The computing module in a robotic mower's sealed nose gives off 5 W, which must leave through a 54 x 88 mm opening in the floor, into air full of wet grass. From the middle of that opening at the floor's underside (x rearward, z up, mm), the module's 32 x 40 face looks down at z 1.5 through a 24 x 30 thermal pad to be pressed from 1.5 to 1.2, its board lies at z 6 with 2.9 mm screws at (±20, ±37), and 3.9 mm screws go up into the floor at (±20, ±55). A 3 mm sponge gasket round the opening must be squeezed to 2.1 against water jets; 100,000 are needed a year.

One A380 die casting closes the opening, carries the board and sheds the heat, so no joint but the pad lies between module and air.

A 3 mm plate covers the opening. Its raised rim and screw pads touch the floor and stop the screws when the gasket is at 2.1 mm, however hard they are driven.

A block in the middle ends flat at z 0.3, which leaves the pad 1.2 mm. A pocket would hold the pad in place, but silicone keeps its volume when pressed: in a pocket 0.3 mm wider all round, the pad's 24 x 30 x 1.5 = 1080 mm³ would meet a room of 24.6 x 30.6 x 1.2 = 903 mm³, and the rest would squeeze out over the wall and strain the board. So the block has no wall: its top is 27.6 x 33.6 mm, enough for the pressed pad's 1080 / 1.2 = 900 mm², and the pad's own tack holds it. Four posts take the board at z 6, so the pad's squeeze doesn't depend on the tub.

Below, 11 fins stand 8 mm deep and run fore and aft, the way the mower drives. Fins and plate offer about 0.017 m²; at 8 W/m²K that means 5 / (0.017 x 8) = 37 K above the air, still to be tested. The fins are 2.7 mm thick at the root with 2° draft, so they fill and release. With straight walls the gasket's recess and the four screw holes would grip the die, so they have 2° too: both widen upward, and the holes are 4.5 mm at their narrow end, under the screw heads.

CAD program (CadQuery, mm):

```python
"""Heat spreader."""

import cadquery as cq


def both(points):
    """Each place, and its twin on the other side of the mower."""
    return [(x, side * y) for x, y in points for side in (-1, 1)]


WALL = 3.0  # thickness of the plate
DRAFT = 1.0
BIG = 3.9  # thread-forming screws
CLEAR = {BIG: 4.5}
NOSE_FLOOR_Z = 96
GASKET_GAP = 2.1
SPREADER_X, SPREADER_OPENING, SPREADER_SCREWS = -400, (54, 88), [(-420, 55), (-380, 55)]
THERMAL_GAP, MODULE_Z = 1.2, 1.5
COMPUTE_BOARD = both([(SPREADER_X - 20, 37), (SPREADER_X + 20, 37)]), 102


def rounded(length, width, r):
    """A rectangle with round corners."""
    return cq.Sketch().rect(length, width).vertices().fillet(r)


def up(z, y=0.0):
    return cq.Workplane("XY", origin=(0, y, z))


def down(z, y=0.0):
    return cq.Workplane(cq.Plane(origin=(0, y, z), xDir=(1, 0, 0), normal=(0, 0, -1)))


def gasketed_plate(opening, screws, thick):
    """A plate under an opening in the floor (z = 0); its rim and screw pads leave the gasket its gap, and its recess and holes widen upward to release the die."""
    length, width = opening
    floor = -GASKET_GAP - thick
    plate = down(0).placeSketch(rounded(length + 18, width + 18, 14)).extrude(-floor, taper=DRAFT)
    pads = down(0).pushPoints(screws).circle(11 / 2).extrude(-floor, taper=DRAFT)
    recess = (
        up(-GASKET_GAP)
        .placeSketch(rounded(length + 13.2, width + 13.2, 11.6))
        .extrude(1 + GASKET_GAP, taper=-2)
    )
    holes = up(floor).pushPoints(screws).circle(CLEAR[BIG] / 2).extrude(1 - floor, taper=-2)
    return plate.union(pads).cut(recess).cut(holes)


screws = [(x - SPREADER_X, y) for x, y in both(SPREADER_SCREWS)]
posts = [(x - SPREADER_X, y) for x, y in COMPUTE_BOARD[0]]
top, floor = COMPUTE_BOARD[1] - NOSE_FLOOR_Z, -GASKET_GAP - WALL

spreader = gasketed_plate(SPREADER_OPENING, screws, WALL)
for y in range(-40, 41, 8):
    spreader = spreader.union(down(floor + 1, y).placeSketch(rounded(54, 2.8, 1)).extrude(9, taper=2))

# The block's top is flat and wider than the thermal pad, which spreads as it is pressed
spreader = spreader.union(
    up(-GASKET_GAP - 1)
    .placeSketch(rounded(28, 34, 2))
    .extrude(MODULE_Z - THERMAL_GAP + GASKET_GAP + 1, taper=3)
)
spreader = spreader.union(
    down(top).pushPoints(posts).circle(7 / 2).extrude(top + GASKET_GAP + 1, taper=-2)
)
spreader = spreader.cut(down(top).pushPoints(posts).circle(2.6 / 2).extrude(8.6, taper=1.3))

result = spreader
```
